A robot vacuum pulls itself over hard floors, carpet and sills of 20 mm on two driven wheels. This is the tread of one; 300,000 a year are needed. Datum: the axle and the hub's middle plane.

- Hub: glass-filled nylon, 58.5 mm across at the middle plane, 16 mm wide, with ten keys round the middle, each 8 mm long, 2 mm wide and 1 mm high.
- The axle runs 34.5 mm above the floor.
- Room: a roof 37 mm above the axle, the gearbox 9 mm to one side of the middle plane, a wall 10 mm to the other.
- Loads: 15 N steady, 100 N at times, and 0.4 N m of drive both ways at 83 rpm.
- No glue. It must not come off or creep round the hub, and it gets wet.

Glue is ruled out, so the tyre is moulded straight over the hub in TPU. It bonds to the nylon and flows round the ten keys, which stop it from creeping round or sliding off sideways. TPU also stands wear and wet floors.

The axle's height sets 69 mm over the lugs. They stand 2.5 mm high on a band of 64 mm, which leaves 2.75 mm of TPU over the rim.

Lugs catch the edge of a sill where a smooth tread would slide. There are two rows of 20, staggered by half a pitch, so a lug meets the floor every π × 69 / 40 = 5.4 mm and the wheel runs more quietly than on one row. Each is 6 mm wide at its root and 3.3 mm at its tip, with rounded roots against tearing.

The rows meet at the middle plane, where the mould parts. Each row tapers outward from there, so the mould opens without slides. At 16 mm wide, the tyre clears the gearbox by 1 mm.

The part in CadQuery (millimetres):

```python
"""Tyre. About the axle, from the hub's outer face: two staggered rows of lugs that meet at the parting line."""

import math
import cadquery as cq

DRAFT = 1  # moulded walls
CORE_DRAFT = 0.75  # the bore, which fits the hub's taper
WHEEL_W = 16
TYRE_D = 69
TREAD_D = 64
RIM_D = 58.5
LUGS = 20
LUG_TIP = 3.3
LUG_ROOT = 6
SHOULDER = 0.5
LUG_BLEND, LUG_EDGE = 1, 0.5  # round at the root of a lug, and broken at its tip
HUB_KEYS = 10
KEY_W = 8
KEY_H = 1
KEY_T = 2


def tan(angle):
    return math.tan(math.radians(angle))


def tread(z, inset):
    """The outline of a row of lugs at height z, with its walls moved in by inset."""
    root = math.sqrt(TREAD_D**2 - LUG_ROOT**2) / 2 - 0.1
    # the lug's flank: the direction it faces, and its distance from the axle
    flank = math.atan2(TYRE_D / 2 - root, (LUG_ROOT - LUG_TIP) / 2)
    nx, ny = math.cos(flank), math.sin(flank)
    reach = nx * root + ny * LUG_ROOT / 2
    # the centre of the round at the lug's root
    centre_r = TREAD_D / 2 + LUG_BLEND
    turn = flank - math.acos((reach + LUG_BLEND) / centre_r)
    cx, cy = centre_r * math.cos(turn), centre_r * math.sin(turn)

    def blend(angle):
        r = LUG_BLEND + inset
        return cx - r * math.cos(angle), cy - r * math.sin(angle)

    def on_tread(angle):
        r = TREAD_D / 2 - inset
        return cq.Vector(r * math.cos(angle), r * math.sin(angle), z)

    tip_x = TYRE_D / 2 - inset
    tip = (tip_x, (reach - inset - nx * tip_x) / ny)
    half = [tip, blend(flank), blend((flank + turn) / 2), blend(turn)]
    t1, a1, m1, b1 = [cq.Vector(x, y, z) for x, y in half]
    t0, a0, m0, b0 = [cq.Vector(x, -y, z) for x, y in half]
    pitch = 2 * math.pi / LUGS
    lug = [
        cq.Edge.makeThreePointArc(b0, m0, a0),
        cq.Edge.makeLine(a0, t0),
        cq.Edge.makeLine(t0, t1),
        cq.Edge.makeLine(t1, a1),
        cq.Edge.makeThreePointArc(a1, m1, b1),
        cq.Edge.makeThreePointArc(b1, on_tread(pitch / 2), on_tread(pitch - turn)),
    ]
    axle = cq.Vector(0, 0, 0), cq.Vector(0, 0, 1)
    return cq.Wire.assembleEdges([e.rotate(*axle, i * 360 / LUGS) for i in range(LUGS) for e in lug])


# One row of lugs, narrowing from the parting line to the side; the other is its staggered mirror image
row = cq.Workplane(
    obj=cq.Solid.makeLoft([tread(WHEEL_W / 2, 0), tread(WHEEL_W, WHEEL_W / 2 * tan(DRAFT))], True)
)
other_row = row.mirror("XY", (0, 0, WHEEL_W / 2)).rotate((0, 0, 0), (0, 0, 1), 180 / LUGS)

# The tyre's section: broken lug edges outside, the tapered bore inside
edge = TYRE_D / 2 + 0.5
bore = RIM_D / 2 - WHEEL_W / 2 * tan(CORE_DRAFT)
side = [
    (bore, 0),
    (TREAD_D / 2 + 0.5, 0),
    (TYRE_D / 2 - LUG_EDGE, SHOULDER / 2),
    (edge, SHOULDER + 2 * LUG_EDGE),
]
section = (
    cq.Workplane("XZ")
    .polyline([*side, *[(r, WHEEL_W - z) for r, z in side[::-1]], (RIM_D / 2, WHEEL_W / 2)])
    .close()
    .revolve(360, (0, 0, 0), (0, 1, 0))
)

# Ridges on the rim that key it in the tyre
hub_keys = (
    cq.Workplane("XY", origin=(0, 0, WHEEL_W / 2))
    .polarArray(RIM_D / 2, 0, 360, HUB_KEYS)
    .box(2 * KEY_H, KEY_W, KEY_T)
)

result = row.union(other_row).intersect(section).cut(hub_keys)
```
